Each of a transceiver's two captive thumbscrews slides and turns in a guide fixed to a zinc ear, and the guide also carries the 40 N pull when the module is drawn out by its knobs. In mm outward from the host panel's face, the ear is 2.5 thick with a 4.1 hole countersunk to 4.6 at the panel side; the M3 screw has its head's underside at 16 when retracted and must travel at least 4; a return spring of 3.8 outside diameter pushes on that head; and the knob has a 5.9 bore with a 5.4 lip from 9 to 10.4. Only 0.85 of metal surrounds the hole at the ear's edge, and 20,000 guides are needed a year.

With so little metal round the hole, a hard press fit could split the ear. The sleeve is held by flaring instead: its tail has a 0.32 mm wall, spread by 0.25 mm into the countersink. That needs ductile brass, C260, turned from bar and nickel plated. At 40 N the tail carries 40/3.74 = 11 MPa.

A 5.2 mm body forms the shoulder on the ear's front and runs in the knob's lip. The 5.7 mm stop at its end, from 10.4 to 11.1 mm, catches that lip by 0.15 mm a side.

The end also stops the screw's head after 16 - 11.1 = 4.9 mm of travel. A 4.0 mm counterbore houses the spring down to a seat at 3.2 mm, and below it a 3.2 mm bore guides the thread.

The part in FreeCAD (millimetres):

```python
"""Sleeve. Guides the screw and houses its spring; the thin lip of its tail is flared in the ear, and bears on the host's panel."""

import FreeCAD as App
import Part
from FreeCAD import Vector

EDGE = 0.25
FACE_T = 2.5
KNOB_START = 9
SLEEVE_D = 5.2
LIP_L = 1.4
STOP_D = 5.7
STOP_T = 0.7
EAR_HOLE, SPIGOT_D, FLARE, TAIL_BORE, TAIL_L, GUIDE_BORE, SPRING_BORE, SPRING_SEAT = 4.1, 4.04, 0.25, 3.4, 0.5, 3.2, 4, 3.2
SLEEVE_L = KNOB_START + LIP_L + STOP_T


def turned(*outline):
    """A body of revolution about z, from (diameter, z) corners."""
    points = [Vector(d / 2, 0, z) for d, z in outline]
    face = Part.Face(Part.makePolygon(points + points[:1]))
    return face.revolve(Vector(0, 0, 0), Vector(0, 0, 1), 360)


flare = FLARE

stop = SLEEVE_L - STOP_T
flared = [(TAIL_BORE, flare), (TAIL_BORE + 2 * flare, 0), (EAR_HOLE + 2 * flare, 0), (EAR_HOLE, flare), (SPIGOT_D, flare)]

result = turned((GUIDE_BORE, TAIL_L), (TAIL_BORE, TAIL_L), *flared,
                (SPIGOT_D, FACE_T), (SLEEVE_D, FACE_T), (SLEEVE_D, stop), (STOP_D, stop), (STOP_D, SLEEVE_L),
                (SPRING_BORE + 2 * EDGE, SLEEVE_L), (SPRING_BORE, SLEEVE_L - EDGE), (SPRING_BORE, SPRING_SEAT), (GUIDE_BORE, SPRING_SEAT))
Part.show(result)
```
